In a small drone the battery slides in from the tail and the flight board sits above it. We need the part between them: it roofs the battery bay, carries the board and keeps the battery connector down.

Datum: body centreline, y toward the tail, z up; mm.

- Below: four posts with 1.1 screw pilots at (±16.1, -9) and (±16.1, 41.5), tops at z 22.3.
- Battery: 28 wide, top at z 22.1, sliding in from y 55 to y -11.5.
- Connector: 7 wide, y -16.1 to -11.5, top at z 18.9. It must keep 0.25 of float upward.
- Flight board: 30 x 46 x 0.8, underside at z 31, centred on y 14, with 1.6 holes at (±12, -6) and (±12, 34). Solder tails hang 2.6 below it.
- The power switch on the board is pressed with 1.6 N.

Make 200,000 a year.

The loads are a fingertip on a switch and the battery rubbing past, so a 1 mm plate of moulded ABS will do. It lies on the four posts, 0.2 mm over the battery.

Nothing bears on the middle, so I open it by 20.4 x 50 mm and keep a strip along each side. An upright rib on each strip, 1.2 mm above the plate, stiffens it between the screws. Four bosses, 3.2 mm at the top, rise 7.7 mm from the strips to the board, which leaves the solder tails about 5 mm clear of the plate.

At the tail the plate is cut back to two fingers that reach y 53. Their undersides rise 0.45 mm over the last 2 mm, to lead the battery in.

One rib reaches down over the connector and stops at z 19.15. That is 0.25 mm above it, so the connector can't climb out but still floats.

The part in build123d (millimetres):

```python
"""Board tray. Roof of the battery bay; it carries the flight board and keeps the battery connector down."""

import math
from build123d import *

WALL = 1.0
DRAFT = 1.0
RIB_DRAFT = 0.6
PLAY = 0.1
PILOT_D = 1.1
PILOT_DEPTH = 3.8
CLEAR_D = 1.6
BOSS_D = 3.2
REAR_Z = 8.3
RING_BOTTOM = 2.4
REAR_FLOOR = REAR_Z + RING_BOTTOM - PLAY
PACK_HALF = 14
PACK_FRONT = -11.5
PACK_H = 11.4
PACK_Z = REAR_FLOOR + PLAY
BAY_HALF = PACK_HALF + 0.2
CHARGER = (25.4, 11, 0.8)
CHARGER_Z = PACK_Z + 3
POWER_PLUG = (7, 4.6, 4.4)
PLUG_FLOAT = 0.25  # the pin half follows the pack by so much each way
POWER_Z = CHARGER_Z + CHARGER[2]
TRAY_Z, TRAY_Y, TRAY_POSTS = PACK_Z + PACK_H + 0.2, (-14.5, 53), [(x, y) for x in (-16.1, 16.1) for y in (-9, 41.5)]
BOARD_Y = 14
BOARD_Z = 31
BOARD_HOLES = [(x, y) for x in (-12, 12) for y in (-20, 20)]


def tan(degrees):
    return math.tan(math.radians(degrees))


def inset_outline(points, amounts):
    """Moves the sides of an outline inward, by one amount at each corner."""
    turn = math.copysign(1, sum(a[0] * b[1] - a[1] * b[0] for a, b in zip(points, points[1:] + points[:1])))
    moved = []
    for before, corner, after, amount in zip(points[-1:] + points, points, points[1:] + points[:1], amounts):
        a, b = ((Vector(*q) - Vector(*p)).normalized() for p, q in ((before, corner), (corner, after)))
        way = Vector(-a.Y - b.Y, a.X + b.X) * (turn * amount / (1 + a.dot(b)))
        moved.append((corner[0] + way.X, corner[1] + way.Y))
    return moved


def between(lower, z0, upper, z1):
    """The ruled solid between two level outlines."""
    return Solid.make_loft([Wire.make_polygon([(x, y, z) for x, y in outline]) for outline, z in ((lower, z0), (upper, z1))], ruled=True)


def drafted(points, z0, z1, draft=RIB_DRAFT):
    """A prism that has this outline at z0 and narrows toward z1; a negative draft widens it."""
    return between(points, z0, inset_outline(points, [abs(z1 - z0) * tan(draft)] * len(points)), z1)


def rib(x0, x1, y0, y1, z0, z1, draft=RIB_DRAFT):
    return drafted([(x0, y0), (x1, y0), (x1, y1), (x0, y1)], z0, z1, draft)


def boss(at, d, z0, z1, draft=RIB_DRAFT):
    """A round boss or core pin that is d across at z0 and narrows toward z1; a negative draft widens it."""
    plane, length = Plane((*at, z0), z_dir=(0, 0, z1 - z0)), abs(z1 - z0)
    return Solid.make_cone(d / 2, d / 2 - length * tan(draft), length, plane) if draft else Solid.make_cylinder(d / 2, length, plane)


def pilot(at, face, way):
    return boss(at, PILOT_D, face, face + way * PILOT_DEPTH, 0)


def side_profile(points, z, half=60):
    """All between a line of (y, z) points and the level z, across the body."""
    outline = [*points, (points[-1][0], z), (points[0][0], z)]
    return Solid.extrude(Face(Wire.make_polygon([(-half, *p) for p in outline])), (2 * half, 0, 0))


with BuildPart() as tray:
    with BuildSketch(Plane.XY.offset(TRAY_Z)):
        with Locations((0, sum(TRAY_Y) / 2)):
            RectangleRounded(2 * (BAY_HALF + WALL), TRAY_Y[1] - TRAY_Y[0], 2)
        with Locations(*TRAY_POSTS):
            Circle(2)
            Circle(CLEAR_D / 2, mode=Mode.SUBTRACT)
        with Locations((0, BOARD_Y + 0.5)):
            RectangleRounded(20.4, 50, 3, mode=Mode.SUBTRACT)
        with Locations((0, TRAY_Y[1])):
            RectangleRounded(22, 20, 3, mode=Mode.SUBTRACT)
    extrude(amount=WALL)
    # Two fingers reach back to the mouth and lead the pack in.
    add(side_profile([(TRAY_Y[1] - 2, TRAY_Z), (TRAY_Y[1], TRAY_Z + 0.45)], TRAY_Z - 1), mode=Mode.SUBTRACT)
    for side in (-1, 1):
        add(rib(side * (BAY_HALF - 0.2), side * (BAY_HALF + WALL - 0.1), TRAY_POSTS[0][1] + 2, TRAY_POSTS[1][1] - 2, TRAY_Z + WALL, TRAY_Z + 2.2))
    add(rib(-POWER_PLUG[0] / 2 + 0.2, POWER_PLUG[0] / 2 - 0.2, PACK_FRONT - PLAY - 1.1, PACK_FRONT - PLAY - 0.05, TRAY_Z, POWER_Z + POWER_PLUG[2] + PLUG_FLOAT))
    for x, y in BOARD_HOLES:
        add(boss((x, BOARD_Y + y), BOSS_D, BOARD_Z, TRAY_Z + WALL, -DRAFT))
        add(pilot((x, BOARD_Y + y), BOARD_Z, -1), mode=Mode.SUBTRACT)

result = tray.part
```
